To free a server power supply from its bay, a thumb pushes a tab sideways and bends a steel latch spring. Design the tab.

Datum: the middle of the spring's tongue where the tab begins; y outward along the tongue, x toward the mains plug, z up.

- The tongue is 0.8 mm thick in x, 11.5 wide in z and runs 9.5 into the tab. It has a 2 mm hole at y = 5.
- The thumb pushes toward +x with up to 15 N, and may slip outward along y with the same force.
- A mains plug's side lies at x = 1.8 when the tab is at rest.
- Room in z: from −8.25 (bay floor) to 10.5 (status light). Reach in y: up to 36.
- Seen at once as the hot-swap touch point: orange.
- Flame rating V-0; exhaust air up to 60 °C.
- 200,000 a year.

PC-ABS V-0, coloured orange right through, is moulded straight over the tongue. That needs no fastener and leaves no rattle. The plastic also fills the tongue's 2 mm hole: a thumb that slips outward loads this plug in shear on two faces, 15 / 6.3 = 2.4 MPa.

Thickness is set by the plug's side at 1.8 mm. At 3.2 mm the tab reaches 1.6 mm, and the steel has an even 1.2 mm skin on both faces. The edges get about 2 mm and the tip 1.5 mm.

The pad is 11 × 15.5 mm, which nearly fills the height between bay floor and light. The mould parts on the tongue's plane, so the edges have 2° of draft each way from there. Edges of both faces are rounded 0.8 mm for the thumb.

The part in FreeCAD (millimetres):

```python
"""Release tab. Moulded over the leaf's tongue, which enters at y = 0.

The brief's axes are turned half round z here: outward is -y, and the mains plug lies toward -x.
"""

import math

import FreeCAD as App
import Part
from FreeCAD import Vector

LEAF_T = 0.8
TONGUE, TONGUE_Z = 11, (2.5, 14)
KEYHOLE_D, KEYHOLE_AT = 2, 6.5  # the tab is moulded through it
TAB_L, TAB_H, TAB_T, TAB_FROM = 11, 15.5, 3.2, 1.5


def corner(x, y, z, radius, start):
    """Quarter arc about (y, z), from the start angle in degrees."""
    points = []
    for angle in (start, start + 45, start + 90):
        a = math.radians(angle)
        points.append(Vector(x, y + radius * math.cos(a), z + radius * math.sin(a)))
    return Part.Arc(*points)


def loop(curves):
    """Closed wire through the curves, with straight lines between them."""
    edges = []
    for curve, following in zip(curves, curves[1:] + curves[:1]):
        edges.append(curve.toShape())
        edges.append(Part.makeLine(curve.EndPoint, following.StartPoint))
    return Part.Wire(edges)


def outline(x, inset):
    """Outline of the tab at x, drawn in by inset all round."""
    return loop([
        corner(x, -1.2, TAB_H / 2 - 1.2, 1.2 - inset, 0),
        corner(x, -TAB_L + 3, TAB_H / 2 - 3, 3 - inset, 90),
        corner(x, -TAB_L + 2, -TAB_H / 2 + 2, 2 - inset, 180),
        corner(x, -1.2, -TAB_H / 2 + 1.2, 1.2 - inset, 270),
    ])


draft = TAB_T / 2 * math.tan(math.radians(2))
tab = Part.makeLoft(
    [outline(-TAB_T / 2, draft), outline(0, 0), outline(TAB_T / 2, draft)],
    True,  # solid
    True,  # ruled
)
rims = [e for e in tab.Edges if abs(abs(e.CenterOfMass.x) - TAB_T / 2) < 1e-4]
tab = tab.makeFillet(0.8, rims)

# tongue, running out past the tab's open end
tip = TAB_FROM - TONGUE
side = (TONGUE_Z[1] - TONGUE_Z[0]) / 2
x = -LEAF_T / 2
profile = loop([
    corner(x, tip + 1.5, side - 1.5, 1.5, 90),
    corner(x, tip + 1.5, -side + 1.5, 1.5, 180),
    corner(x, -0.5, -side + 0.5, 0.5, 270),
    Part.LineSegment(Vector(x, TAB_FROM, -side + 0.5), Vector(x, TAB_FROM, side)),
])
keyhole = Part.makeCylinder(
    KEYHOLE_D / 2, LEAF_T, Vector(x, TAB_FROM - KEYHOLE_AT, 0), Vector(1, 0, 0)
)
tongue = Part.Face(profile).extrude(Vector(LEAF_T, 0, 0)).cut(keyhole)

result = tab.cut(tongue)
Part.show(result)
```
